- Power button of a desk device: passes a finger's push through the shell to a switch on a circuit board.
- Datum: tip of the switch's plunger at rest, z = 0, outward positive.
- Switch: plunger 3.5 mm across, 0.25 mm travel, 3.5 N; its 6 × 6 mm body starts at z -1.5.
- Shell: upright, slightly curved, inner face at z 2.6 and outer face at z 4.6. Its opening is 10.4 × 7.4 mm with round ends, long side level.
- A charging opening, 7 mm high, is centred 11 mm below this one and must stay clear.
- The part goes in from inside the shell and mustn't fall out.
- People lift the device by its shell; that mustn't switch it.
- Moulding tolerances mustn't hold the switch pressed.
- A thumb may push with 50 N.
- White, to match the shell; 50,000 a year.

To keep a lifting hand from switching the device, the face follows the shell's curve and lies flush, 0.1 mm below the skin. The cap is white ABS, moulded like the shell it must match.

The face is 10 × 7 mm and has 0.2 mm of play all round in the opening. Behind it a flange 1 mm wider on each side follows the shell's inner face and keeps the cap in.

A central stem, 2.2 mm across, stops 0.4 mm short of the plunger. This lash absorbs the scatter of shell, frame and board, so the switch is never held on. The full stroke is 0.65 mm.

The 50 N goes through the stem's chamfered tip, 1.6 mm across: 2 mm² at 25 MPa, below the yield of ABS. The cap has no stop of its own, so the switch's plunger takes the whole 50 N too. Many switches of this size bear only about 30 N there, 20 N too little. A stop on the cap wouldn't surely spare them: the plunger travels only 0.25 mm, so the scatter of the switch's own height could bring the stop in before the click, or too late to take the load. The circuit board's designer is therefore asked for a switch of the same size, travel and force whose maker rates its plunger for at least 50 N. The cap fits it unchanged, but isn't made before such a switch is chosen: until then the 50 N isn't met. The cap is hollow behind a face 1.4 mm thick at its middle, with 1.2 mm walls, and the stem's root is rounded.

CAD program (CadQuery, mm):

```python
"""Button cap. z looks outward from the tip of the switch's plunger at rest, and y looks up. The stem stops short of the plunger, so that no scatter holds the switch on.
The face lies flush in the skin, where a hand that lifts the shell doesn't press it."""

import math
import cadquery as cq

WALL = 2.0
DRAFT = 1.0
GAP = 0.1  # between mouldings that meet
LEAD_IN = 0.3
ROOT_ROUND = 0.5  # in inside corners
RIM_Z = 21.2
RIM_R, WAIST_R, WAIST_Z, FLANK_ARC = 38.8, 36.3, 54.0, 300.0
BUTTON_Z = 39.0
BUTTON_SIZE = (10.0, 7.0)
BUTTON_LASH, BUTTON_BACK, BUTTON_FACE = 0.4, 1.0, 4.6  # from the switch
BUTTON_FLANGE, BUTTON_STEM_D, BUTTON_WALL, BUTTON_TOP = 1.0, 2.2, 1.2, 1.5
POWER_T = 1.6
POWER_Y = 26.7
SWITCH_H = 5.0  # the switch must be rated for 50 N on its plunger, which stops the cap


def tan(degrees):
    return math.tan(math.radians(degrees))


def post(d, z_tip, z_root, draft):
    """A boss: d across at its tip, and wider by its draft toward its root."""
    height = z_root - z_tip
    return cq.Workplane(obj=cq.Solid.makeCone(d / 2, d / 2 + height * tan(draft), height, cq.Vector(0, 0, z_tip)))


def skin_r(z, inset=0.0):
    """Radius of the skin, or of a face that lies inset behind it, at height z."""
    rim, waist = cq.Vector(RIM_R, RIM_Z), cq.Vector(WAIST_R, WAIST_Z)
    chord = waist - rim
    inward = cq.Vector(-chord.y, chord.x).normalized()
    centre = (rim + waist) * 0.5 + inward * math.sqrt(FLANK_ARC**2 - chord.Length**2 / 4)
    return centre.x + math.sqrt((FLANK_ARC - inset)**2 - (z - centre.y)**2)


def skin(inset):
    """The solid inside that face, from the rim to the waist, in the cap's frame."""
    axis_plane = cq.Plane(
        origin=(0, -BUTTON_Z, -(POWER_Y + POWER_T + SWITCH_H)), xDir=(0, 0, -1), normal=(1, 0, 0)
    )
    middle = (RIM_Z + WAIST_Z) / 2
    return (
        cq.Workplane(axis_plane)
        .moveTo(skin_r(RIM_Z, inset), RIM_Z)
        .threePointArc((skin_r(middle, inset), middle), (skin_r(WAIST_Z, inset), WAIST_Z))
        .lineTo(0, WAIST_Z)
        .lineTo(0, RIM_Z)
        .close()
        .revolve(360, (0, 0, 0), (0, 1, 0))
    )


def slot(margin, height):
    """A drafted slot from the cap's back, larger than the button by a margin all round."""
    length, width = (size + 2 * margin for size in BUTTON_SIZE)
    return cq.Workplane("XY", origin=(0, 0, BUTTON_BACK)).slot2D(length, width).extrude(height, taper=DRAFT)


# The flange follows the inside of the shell
cap = slot(BUTTON_FLANGE, BUTTON_FACE).intersect(skin(WALL))
cap = cap.union(slot(0, BUTTON_FACE)).intersect(skin(GAP))
cap = cap.faces(">Z").edges().fillet(LEAD_IN)
cap = cap.cut(slot(-BUTTON_WALL, BUTTON_FACE - BUTTON_BACK - BUTTON_TOP))
cap = cap.union(post(BUTTON_STEM_D, BUTTON_LASH, BUTTON_FACE - 1, DRAFT))
cap = cap.faces("|Z").faces(">Z").edges().fillet(ROOT_ROUND)
cap = cap.edges("<Z").chamfer(LEAD_IN)

result = cap
```
